- Fixed half of the folding joint at the root of a drone's arm. A 15 mm loom runs through it.
- Datum: x outward along the arm's axis from the face where the arm's socket (65 mm across, 41 mm bore) butts; z up.
- Hub plates lie at z ±36, each with 5.5 mm holes at x -135 and -79, y ±15.
- The socket's tongue, 14 mm wide and 13 long, above z 5, swings up 90 degrees on a 5 x 28 mm cross pin at x -7, z 26.
- A locking sleeve seats on a 1:20 taper from x -2 to -43, 65 mm across at x 0 and growing inward.
- A 4 mm thick stay at y 8.5 slides on a 6 x 50 mm cross pin at x -12, z -13.
- A 58.9 mm seal, 6 mm thick, fits from x -138 to -132.
- Load: 343 N upward at x 1,060.
- Outdoors, in spray chemicals; 1,200 a year.

The load makes 364 N m at the butting face and 391 N m at the nearer screws. I turn the base from 7075-T6 bar, since taper, bore and face must share one axis, then mill the rest and anodise it.

Two 10 mm thick rings, 84 mm across, carry the hub screws. Flats milled at z ±36 seat them on the plates. Between the rings the neck is 63 mm outside and 59 inside: 391 N m / 5,670 mm³ = 69 MPa, far below yield, so a 2 mm wall will do. The wide bore also takes the seal and leaves room for the stay beside the loom.

At the front the bore narrows to 40 mm, which leaves about 12 mm of wall for the two pressed pins. A 14.2 mm fork, 14.5 deep, takes the tongue, and a bevel above the pin clears the socket as it swings. A 5 mm slot lets the stay through.

The part in build123d (millimetres):

```python
"""Hinge base."""

from build123d import *

SIDES = (1, -1)
HUB_GAP = 72
PIN_X, PIN_Z, PIN_D, PIN_L = -7, 26, 5, 28  # ISO 2338 pin
PIN_PRESS = 0.03  # undersize of the pins' reamed holes
STAY_POST = (-12, -13)
STAY_PIN = (6, 50)
STAY_Y = 8.5
STAY_GAP = 5
STAY_GAP_Z = -27
NOSE_D, NECK_D, RING_D, JOINT_BORE = 65, 63, 84, 40
TAPER, TAPER_L = 1 / 20, 50  # ISO 1119 taper
RING_X, RING_T, RING_SCREW_Y = (-135, -79), 10, 15
BASE_OUT = [(RING_D - 1, RING_X[0] - RING_T / 2), (RING_D, RING_X[0] - RING_T / 2 + 0.5), (RING_D, RING_X[0] + RING_T / 2), (NECK_D, RING_X[0] + RING_T / 2),
            (NECK_D, RING_X[1] - RING_T / 2), (RING_D, RING_X[1] - RING_T / 2), (RING_D, RING_X[1] + RING_T / 2), (NECK_D + 1, RING_X[1] + RING_T / 2),
            (NECK_D + 1, -TAPER_L), (NOSE_D + TAPER * TAPER_L, -TAPER_L), (NOSE_D + TAPER, -1), (NOSE_D - 2, 0)]
BASE_IN = [(61, BASE_OUT[0][1]), (59, BASE_OUT[0][1] + 1), (59, -23), (JOINT_BORE + 4, -20), (JOINT_BORE, -18), (JOINT_BORE, -2), (JOINT_BORE + 4, 0)]
RING_SCREWS = [(x, s * RING_SCREW_Y) for x in RING_X for s in SIDES]
FORK_W = 14.2
FORK_DEPTH = 14.5
PIN_FACE_D = 8
UP = (Align.CENTER, Align.CENTER, Align.MIN)


def outline(points, plane=Plane.XY):
    with BuildSketch(plane) as sketch:
        with BuildLine():
            Polyline(*points, close=True)
        make_face()
    return sketch.sketch


def half_section(outer, inner=None, along="Z"):
    """What is revolved: the outside, and the bore or else the axis."""
    points = [*outer, *reversed(inner or [(0, outer[0][1]), (0, outer[-1][1])])]
    if along == "X":
        return outline([(a, d / 2) for d, a in points])
    return outline([(d / 2, a) for d, a in points], Plane.XZ)


def rods(places, way, d, length, mode=Mode.ADD):
    with Locations(*[Plane(place, z_dir=way) for place in places]):
        Cylinder(d / 2, length, align=UP, mode=mode)


def holes(places, way, d, depth):
    rods(places, way, d, depth, Mode.SUBTRACT)


def level(points, z):
    return [(x, y, z) for x, y in points]


def block(xs, ys, zs, mode=Mode.ADD):
    with Locations((sum(xs) / 2, sum(ys) / 2, sum(zs) / 2)):
        Box(abs(xs[1] - xs[0]), abs(ys[1] - ys[0]), abs(zs[1] - zs[0]), mode=mode)


def about(width):
    return -width / 2, width / 2


Y = Vector(0, 1, 0)
Z = Vector(0, 0, 1)

with BuildPart() as base:
    revolve(half_section(BASE_OUT, BASE_IN, "X"), Axis.X)
    for s in SIDES:
        split(bisect_by=Plane((0, 0, s * HUB_GAP / 2), z_dir=Z * s), keep=Keep.BOTTOM)
        holes(level(RING_SCREWS, s * HUB_GAP / 2), Z * -s, 5, 15)
    block((-FORK_DEPTH, 0), about(FORK_W), (0, NOSE_D), Mode.SUBTRACT)
    extrude(outline([(1, PIN_Z - 1), (1, PIN_Z + 8), (-8, PIN_Z + 8)], Plane.XZ), NOSE_D / 2, both=True, mode=Mode.SUBTRACT)  # room for the socket's swing
    holes([(PIN_X, -NOSE_D / 2, PIN_Z)], Y, PIN_D - PIN_PRESS, NOSE_D)
    with BuildSketch(Plane.YZ):
        SlotCenterPoint((STAY_Y, STAY_GAP_Z / 2), (STAY_Y, STAY_GAP_Z), STAY_GAP)
    extrude(amount=BASE_IN[2][1], mode=Mode.SUBTRACT)
    holes([(STAY_POST[0], -NOSE_D / 2, STAY_POST[1])], Y, STAY_PIN[0] - PIN_PRESS, NOSE_D)
    holes([(PIN_X, PIN_L / 2, PIN_Z)], Y, PIN_FACE_D, NOSE_D)

result = base.part
```
